Design the piece that joins the inlet and discharge manifolds of a high-pressure pump at one cylinder. Distances run forward from the inlet manifold's front face.

- Inlet manifold: 30 mm bore. V-shaped packings (20 x 30 mm) end at -7 mm, hollow side forward, and must be backed there.
- Discharge manifold: face at 14 mm, 30 mm bore, floor at 28.2 mm. Both bores have 0.5 mm chamfers.
- A valve seat, 25.03 mm diameter and 4 mm thick, lies from 24 to 28 mm. Pressure in front pushes it back.
- A 20 mm plunger moves inside.
- Neighbouring cylinders are 36 mm away.
- The head's screws press the manifolds together with 25 kN per cylinder; no other part may take this force.
- Water at 241 bar, pulsating, up to 60 °C.
- 12,000 a year.

All round features on one axis: I turn it from C360 brass bar.

The 14 mm collar takes the clamp force. It is 35.6 mm in diameter, as large as the 36 mm pitch allows. Between the chamfers it bears on about 218 mm², so 25 kN gives 115 MPa. The front end stops 0.2 mm short of the discharge manifold's floor, so no force goes that way.

Spigots of 29.95 mm enter both bores. Each has a groove 4.2 mm wide for a 2 mm O-ring, squeezed 20 %, and a backup ring that stops it creeping into the gap. Under the groove 2.9 mm of wall remains, with a hoop stress of about 101 MPa at 241 bar.

The rear end is a blunt vee that fills the packing's hollow. The 21 mm bore clears the plunger by 0.5 mm all round. In front it opens to 25 mm, where the seat is pressed in with 0.03 mm of interference against a shoulder.

CAD program (FreeCAD, mm):

```python
"""Valve adapter. z runs forward from the packings' end, 7 mm behind the inlet manifold's front face; names in _S are distances from the pump's shaft.
The collar alone takes the head screws' load. The seat is pressed into the front end, and the pressure in front holds it on its shoulder."""

import FreeCAD as App
import Part
from FreeCAD import Vector

PLAY = 0.05
INLET_FRONT_S = 152
DISCHARGE_S = 166
PACKING_BORE = 30
PACKING_S = 134
FEMALE_L = 4
PACKING_L = 3.5
VEE = 1.2
ADAPTER_S, ADAPTER_D, ADAPTER_BORE = PACKING_S + FEMALE_L + 2 * PACKING_L, 35.6, 21
SEAT_S = 176
SEAT_D = 25
SEAT_T = 4


def turn(*corners):
    """Revolves the outline through (diameter, z) corners about z."""
    outline = [Vector(d / 2, 0, z) for d, z in corners]
    face = Part.Face(Part.makePolygon(outline + outline[:1]))
    return face.revolve(Vector(0, 0, 0), Vector(0, 0, 1), 360)


def ring(inner, outer, start, end):
    base = Vector(0, 0, start)
    return Part.makeCylinder(outer / 2, end - start, base).cut(Part.makeCylinder(inner / 2, end - start, base))


def groove(root, start, end):
    return ring(root, root + 12, start, end)


collar, front, length = (s - ADAPTER_S for s in (INLET_FRONT_S, DISCHARGE_S, SEAT_S + SEAT_T))
spigot = PACKING_BORE - PLAY

part = turn((ADAPTER_BORE, 0), (24.3, 0.2 - VEE), (25.7, 0.2 - VEE), (29, 0), (spigot, 0.4), (spigot, length - 0.6), (spigot - 1, length), (ADAPTER_BORE, length))
for start in (collar - 5.5, front + 2):
    part = part.cut(groove(PACKING_BORE - 3.2, start, start + 4.2))

flange = ring(ADAPTER_BORE, ADAPTER_D, collar, front)
rims = [e for e in flange.Edges if isinstance(e.Curve, Part.Circle) and e.Curve.Radius > spigot / 2]
flange = flange.makeChamfer(0.2, rims)
part = part.fuse(flange)

seat = Part.makeCylinder(SEAT_D / 2, SEAT_T, Vector(0, 0, length - SEAT_T))
result = part.cut(seat).removeSplitter()
Part.show(result)
```
